- Carries a hose return box on top of a robot's forearm.
- Datum: a point on the plate's centre line; x forward, y across, mm.
- Forearm: two pads, 66 and 76 across, with M10 threads at (-135, ±17) and (208, ±17).
- Return box: four M8 screws from above at (-355, ±22) and (305, ±22), each reaching 8 below the box's feet. Nothing can be reached from below once the plate is on.
- Other boxes and arms use 9 mm holes at y = ±45: x -352, -330, 340, 362; and at y = ±30: x -222, -184, -18, 6, 80, 142, 180.
- Room: 850 x 150.
- Load: 300 N up or down at either pair of box screws.
- Spatter and damp; fitters handle it.
- 800 a year.

A flat plate does this job, and a laser cuts its outline and all the plain holes in one go, so the spare patterns cost next to nothing. I use S235, zinc plated against damp.

It measures 760 x 130, which leaves 20 mm or more from the centres of the outermost holes to each end. The thickness of 8 mm comes from the box screws: with nothing to be reached from below, they need threads in the plate itself, and 8 mm gives M8 one diameter of engagement.

The rear box screws overhang the pad's screws by 220 mm. There 300 N make 66 Nm, and the section, less its two 11 mm holes, has 108 x 8² / 6 = 1,152 mm³. That is 57 MPa, about a quarter of the yield strength, so no ribs or bent edges are needed. The outline is brushed to a 0.3 mm chamfer on both faces for the fitters' hands.

The model, in build123d:

```python
"""Dress plate."""

import math
from collections import namedtuple
from itertools import groupby
from build123d import *

STOCK = 4  # on cast faces that are machined
LEAD_IN = 0.8
BROKEN, BRUSHED = 0.4, 0.3  # cut edges that a hand meets: of castings that are too large to tumble, and of such sheet
PITCH = {3: 0.5, 4: 0.7, 5: 0.8, 6: 1, 8: 1.25, 10: 1.5, 12: 1.75, 16: 2, 18: 1.5, 20: 2.5}
CLEARANCE = {3: 3.4, 4: 4.5, 5: 5.5, 6: 6.6, 8: 9, 10: 11, 12: 13.5, 16: 17.5, 20: 22, 24: 26}
NOTCH_ANGLE, NOTCH_DEPTH = 120, 2  # of a vee: the angle between its flanks, and its depth
ARM_PADS = [(-135, 66), (208, 76)]
DRESS_PLATE, DRESS_PLATE_X = (760, 130, 8), 5
DRESS_SPARE_HOLES = {45: (-352, -330, 340, 362), 30: (-222, -184, -18, 6, 80, 142, 180)}  # for other arms and boxes; y: x
RETURN_FIXINGS = [(x, y) for x in (-355, 305) for y in (-22, 22)]
X, Y, Z = Vector(1, 0, 0), Vector(0, 1, 0), Vector(0, 0, 1)


def polar(r, angle):
    return r * math.cos(math.radians(angle)), r * math.sin(math.radians(angle))


def face_at(x, y, z, out):
    """A work plane that looks along out; its first axis is X, or Y where it looks along X."""
    return Plane((x, y, z), x_dir=Y if abs(out.X) > 0.99 else X, z_dir=out)


def flipped(plane):
    return Plane(plane.origin, plane.x_dir, -plane.z_dir)


def on(plane, spots=((0, 0),), turn=0):
    return [plane.location * Pos(u, v) * Rot(0, 0, turn) for u, v in spots]


def spun(profile, plane=Plane.XY):
    """A body of revolution about the plane's normal from (radius, height) or (radius, height, corner radius)."""
    with BuildPart(mode=Mode.PRIVATE) as part:
        with BuildSketch(Plane.XZ) as sketch:
            Polygon(*[p[:2] for p in profile], align=None)
            for r, z, radius in (p for p in profile if len(p) == 3):
                fillet(sketch.vertices().sort_by_distance((r, z, 0))[0], radius)
        revolve(axis=Axis.Z)
    return plane.location * part.part.solid()


def tube(outer, inner, z0, z1, plane=Plane.XY):
    return spun([(inner / 2, z0), (outer / 2, z0), (outer / 2, z1), (inner / 2, z1)], plane)


def outline(corners, radius=0):
    """A flat face with rounded corners; a third number is that corner's own radius."""
    with BuildSketch(mode=Mode.PRIVATE) as sketch:
        Polygon(*[c[:2] for c in corners], align=None)
        for c in corners:
            if r := c[2] if len(c) == 3 else radius:
                fillet(sketch.vertices().sort_by_distance((*c[:2], 0))[0], r)
    face = sketch.sketch.face()
    return face if face.normal_at().Z > 0 else -face


def box_outline(u0, u1, v0, v1, radius=0):
    return outline([(u0, v0), (u1, v0), (u1, v1), (u0, v1)], radius)


def prism(face, z0, z1, plane=Plane.XY):
    return plane.location * Solid.extrude(Pos(0, 0, z0) * face, Z * (z1 - z0))


def cut(*tools):
    add(list(tools), mode=Mode.SUBTRACT)


Facing = namedtuple("Facing", "name at d over rough spigot", defaults=(STOCK + 4, 0, 0))  # a round face; rough: the hole in it; spigot: (diameter, height) left standing
Flat = namedtuple("Flat", "name at size over corner rough", defaults=(STOCK + 4, 32, 0))  # an oblong face (u0, u1, v0, v1), with the corners that its cutter leaves
Seat = namedtuple("Seat", "name at d depth rough top fit lead_in", defaults=(0, 0, True, LEAD_IN))  # a bore from top down to depth; rough: its size before
LeadIn = namedtuple("LeadIn", "name at d")  # of a bore that is cut from its other end
Slot = namedtuple("Slot", "name at ends width depth")
ArcSlot = namedtuple("ArcSlot", "name at r middle swing width depth")
Vee = namedtuple("Vee", "name at ends")  # a zero notch
Groove = namedtuple("Groove", "name at d top width bore")  # a circlip's groove
Shoulder = namedtuple("Shoulder", "name at d top width rim")  # the far face of a flange, cut from its rim in to d
Rim = namedtuple("Rim", "name at d", defaults=(0,))  # the outline of a milled face is broken; d: if it is round
Holes = namedtuple("Holes", "name at spots d depth kind sink over pitch", defaults=("drill", None, 0, None))  # kind: drill, jig drill, flat, ream, tap or tap through; sink: (diameter, depth); pitch: if fine


def tap_drill(d, pitch=None):
    return round(d - (pitch or PITCH[d]) + 0.01, 1)


def drill_depth(holes):
    return holes.depth + {"tap": 3 * PITCH.get(holes.d, 0), "ream": 2}.get(holes.kind, 0)


def cutters(f):
    """What a milled feature takes away."""
    if isinstance(f, Facing):
        if not f.spigot:
            return [tube(f.d, 0, 0, f.over, f.at)]
        r, h = f.spigot[0] / 2, f.spigot[1]
        return [spun([(r, 0), (f.d / 2, 0), (f.d / 2, f.over), (0, f.over), (0, h), (r - LEAD_IN, h), (r, h - LEAD_IN)], f.at)]
    if isinstance(f, Flat):
        return [prism(box_outline(*f.size, f.corner), 0, f.over, f.at)]
    if isinstance(f, Seat):
        r, c = f.d / 2, f.lead_in * f.fit
        mouth = [(r, -f.top - c), (r + c, -f.top)] if c else [(r, -f.top)]
        return [spun([(0, -f.depth), (r, -f.depth), *mouth, (0, -f.top)], f.at)]
    if isinstance(f, LeadIn):
        return [spun([(0, -LEAD_IN), (f.d / 2, -LEAD_IN), (f.d / 2 + LEAD_IN, 0), (0, 0)], f.at)]
    if isinstance(f, Slot):
        with BuildSketch(mode=Mode.PRIVATE) as slot:
            a, b = (Vector(*end) for end in f.ends)
            SlotCenterPoint((a + b) / 2, b, f.width)
        return [prism(slot.sketch.face(), -f.depth, 2, f.at)]
    if isinstance(f, ArcSlot):
        with BuildSketch(mode=Mode.PRIVATE) as slot:
            SlotArc(Edge.make_three_point_arc(*[polar(f.r, f.middle + k * f.swing) for k in (-1, 0, 1)]), f.width)
        return [prism(slot.sketch.face(), -f.depth, 1, f.at)]
    if isinstance(f, Vee):
        (a, b), half = (Vector(*end) for end in f.ends), NOTCH_DEPTH * math.tan(math.radians(NOTCH_ANGLE / 2))
        flanks = prism(outline([(0, -NOTCH_DEPTH), (half, 0), (half, 1), (-half, 1), (-half, 0)]), 0, (b - a).length, Plane(a, x_dir=Z.cross(b - a), z_dir=b - a))
        return [f.at.location * flanks.fuse(*[Pos(end) * spun([(0, -NOTCH_DEPTH), (half, 0), (half, 1), (0, 1)]) for end in (a, b)])]
    if isinstance(f, Groove):
        return [tube(f.d, 0, -f.top - f.width, -f.top, f.at)]
    if isinstance(f, Rim):
        return [spun([(f.d / 2 - BROKEN, 0), (f.d / 2 + 2, 0), (f.d / 2 + 2, -2 - BROKEN)], f.at)]
    if isinstance(f, Shoulder):
        return [tube(f.rim + 20, f.d, -f.top - f.width, -f.top, f.at)]
    r, deep = f.d / 2, drill_depth(f)
    core = tap_drill(f.d, f.pitch) / 2 if f.kind == "tap" else r - 0.15 if f.kind == "ream" else r
    point = 0 if f.kind == "flat" else core * math.tan(math.radians(31 if f.kind == "jig drill" else 20))
    profile = [(0, -deep - point), (core, -deep)] + [(core, -f.depth), (r, -f.depth)] * (core != r)
    profile += [(r, -f.sink[1]), (f.sink[0] / 2, -f.sink[1]), (f.sink[0] / 2, f.over)] if f.sink else [(r, f.over)]
    hole = spun(profile + [(0, f.over)])
    return [place * hole for place in on(f.at, f.spots)]


def rim_of(all_faces, plane):
    """The outline of the face that lies in the plane; of several, the nearest to its origin."""
    flat = [face for face in all_faces.filter_by(GeomType.PLANE) if face.normal_at().dot(plane.z_dir) > 0.9999 and abs(plane.to_local_coords(face.center()).Z) < 0.001]
    return min(flat, key=lambda face: face.distance_to(plane.origin)).outer_wire()


def machine(features):
    for follows_outline, run in groupby(features, lambda f: isinstance(f, Rim) and not f.d):
        if follows_outline:
            chamfer([edge for rim in run for edge in rim_of(faces(), rim.at).edges()], BROKEN)
        else:
            cut(*[tool for feature in run for tool in cutters(feature)])


DRESS_SCREWS = [(x, y) for x, _ in ARM_PADS for y in (-17, 17)]
Panel = namedtuple("Panel", "corners holes flanges", defaults=((), ()))


def hinge(a, b):
    """A flange's frame: x runs back along the edge from a to b, y out from it."""
    return Pos(*b) * Rot(0, 0, math.degrees(math.atan2(a[1] - b[1], a[0] - b[0])))


def bent_up(t, r):
    return Pos(0, 0, t + r) * Rot(90, 0, 0) * Pos(0, 0, -t - r)


def fold(panel, t, r, place=Location()):
    """Adds the panel and its flanges to the part that is being built."""
    add(place * prism(outline(panel.corners), 0, t))
    for a, b, flange in panel.flanges:
        edge = place * hinge(a, b)
        add(edge * (tube(2 * (r + t), 2 * r, 0, math.dist(a, b), face_at(0, 0, r + t, X)) & prism(box_outline(-1, 2000, 0, 50), -1, r + t)))
        fold(flange, t, r, edge * bent_up(t, r))
    if panel.holes:
        cut(*[place * Pos(u, v) * tube(d, 0, -1, t + 1) for u, v, d in panel.holes])


def brush(t):
    """Breaks the first panel's outline on both sides, but not where it runs into a bend."""
    bends = faces().filter_by(GeomType.CYLINDER).edges()
    rims = [rim_of(faces(), side) for side in (flipped(Plane.XY), Plane.XY.offset(t))]
    chamfer([edge for rim in rims for edge in rim.edges() if edge not in bends], BRUSHED)


def oblong(u0, u1, v0, v1):
    return [(u0, v0), (u1, v0), (u1, v1), (u0, v1)]


def dress_plate_panel():
    length, width, _ = DRESS_PLATE
    spare = [(x, side * y, CLEARANCE[8]) for y, row in DRESS_SPARE_HOLES.items() for x in row for side in (1, -1)]
    return Panel(oblong(DRESS_PLATE_X - length / 2, DRESS_PLATE_X + length / 2, -width / 2, width / 2), [(*spot, CLEARANCE[10]) for spot in DRESS_SCREWS] + spare)


def dress_plate_cuts():
    return [Holes("return box screws", Plane.XY.offset(DRESS_PLATE[2]), RETURN_FIXINGS, 8, DRESS_PLATE[2] + 0.5, "tap through")]


with BuildPart() as part:
    fold(dress_plate_panel(), DRESS_PLATE[2], 0)
    brush(DRESS_PLATE[2])
    machine(dress_plate_cuts())

result = part.part
```
